Two of these, 24 a year, hold a granite bridge of about 415 kg over a granite base, so that optics on the bridge stay still to fractions of a micrometre. Measured outward from the machine's middle, up from the base and forward or back from the bridge's centre line, the bridge ends at 970, is 230 deep and has its underside at 325; two M30 studs hold it at 860, ±50, each in a threaded insert 65 across and 80 deep, and M16 threads in the base lie at 917.5, ±75. A linear motor and its moving hanger pass inside, out to 860 and up to 165 high, the base ends at 1000, and the optics' axis is 215 in front of the centre line; each riser bears 2 kN of bridge.

Beside the motor there is little room, but the bridge's studs stand right above it. The foot is therefore 105 mm wide and clears the motor by 5 mm, while the head widens inward to 195 mm from a height of 228 mm.

The head is 97 mm deep, which leaves 17 mm of stone under the inserts. If the bridge bore only on the inner edge, 2 kN x 90 mm = 180 Nm would stress the 100 mm of stone beside the inserts with 1.1 MPa, a fraction of granite's strength.

From front to back the foot is 430 mm long, so it reaches right under the optics' axis and their weight can't tip it. The sides slope in to the bridge's 230 mm.

The M16 heads are sunk 57 mm, below the bridge. Granite expands like base and bridge. Foot and head are lapped as a pair, because unequal heights would tilt the bridge.

The model, in CadQuery:

```python
"""Riser. The origin lies on the base, under the end of the bridge's centre line, 970 from the machine's middle; x runs from front to back, y inward and z up."""

import cadquery as cq

BRIDGE_L = 1940
BRIDGE_D = 230
STUD_X = 860
STUD_PITCH = 100
RISER_H, RISER_FOOT, RISER_KNEE, RISER_STEP, RISER_W, RISER_HEAD = 325, 430, 105, 228, 105, 195
INSERTS = {30: (65, 80, 62)}  # thread: diameter, length, depth of thread
BOND = 0.1  # epoxy round an insert
METRIC = {16: (2, 18, 24, 28, 14)}

SCREW_PITCH = 150
SCREW_GRIP = 268  # what lies under a head

_, screw_clear, _, screw_sink, _ = METRIC[16]
insert_d, insert_length, _ = INSERTS[30]

part = (
    cq.Workplane("XZ")
    .polyline([
        (-RISER_FOOT / 2, 0),
        (RISER_FOOT / 2, 0),
        (RISER_FOOT / 2, RISER_KNEE),
        (BRIDGE_D / 2, RISER_H),
        (-BRIDGE_D / 2, RISER_H),
        (-RISER_FOOT / 2, RISER_KNEE),
    ])
    .close()
    .extrude(-RISER_HEAD)
)

# passes over the linear motor
part = part.cut(
    cq.Workplane("XY", origin=(0, RISER_W, 0))
    .box(RISER_FOOT, RISER_HEAD - RISER_W, RISER_STEP, centered=(True, False, False))
)

# screws down through the riser, heads sunk
part = (
    part.faces(">Z").workplane(origin=(0, 0, 0))
    .pushPoints([(-SCREW_PITCH / 2, RISER_W / 2), (SCREW_PITCH / 2, RISER_W / 2)])
    .cboreHole(screw_clear, screw_sink, RISER_H - SCREW_GRIP)
)

# inserts for the studs
stud_y = BRIDGE_L / 2 - STUD_X
part = (
    part.faces(">Z").workplane(origin=(0, 0, 0))
    .pushPoints([(-STUD_PITCH / 2, stud_y), (STUD_PITCH / 2, stud_y)])
    .hole(insert_d + 2 * BOND, insert_length)
)

result = part
```
